A ball screw's 12 mm journal carries two bearings that end 16 mm from its shoulder. Their inner rings, 17.1 mm across, are clamped by an M12 x 1 lock nut, 22 mm across and 5.4 mm thick, and this part passes the nut's force on to them. The journal's thread runs from 19 to 28 mm, after a relief groove. Around the journal, the housing has a web with a 23 mm bore, which ends 20 mm from the shoulder. The nut must sit wholly beyond the web, where a socket wider than the bore can reach its slots. The part turns with the screw at 3,000 rpm and carries up to 2,150 N of thrust. 600 are made a year.

Without a spacer the nut would sit inside the web's bore, over the relief groove, and a socket would reach only its last 1.4 mm. A length of 5 mm puts its face at 21 mm: 1 mm past the web and 2 mm into the thread. The nut then ends at 26.4 mm, still on full thread.

The outside is 17 mm, just under the inner ring's 17.1 mm, so it cannot rub on the bearing's seal. The 12.1 mm bore slides over the journal. Both ends have 0.3 mm chamfers, which leave a contact face from 12.7 to 16.4 mm, or 85 mm². It bears the nut's clamping force as well as the thrust. With 5,000 N of clamping, more than twice the thrust, the two press on it with at most 7,150 / 85 = 84 MPa, which is little for C45 steel, as that yields only above 300 MPa.

It is turned and bored from bar and parted off. The second end is then faced, because ends out of parallel would bend the screw as the nut is tightened. Blackening protects it with almost no change in size.

The model, in CadQuery:

```python
"""Bearing spacer; z = 0 on the end against the bearings, 16 mm from the screw's shoulder."""

import cadquery as cq

SPACER_D, SPACER_BORE, SPACER_L = 17, 12.1, 5
RING_EDGE = 0.3

result = (
    cq.Workplane("XY")
    .circle(SPACER_D / 2)
    .circle(SPACER_BORE / 2)
    .extrude(SPACER_L)
    .edges("%CIRCLE")
    .chamfer(RING_EDGE)
)
```
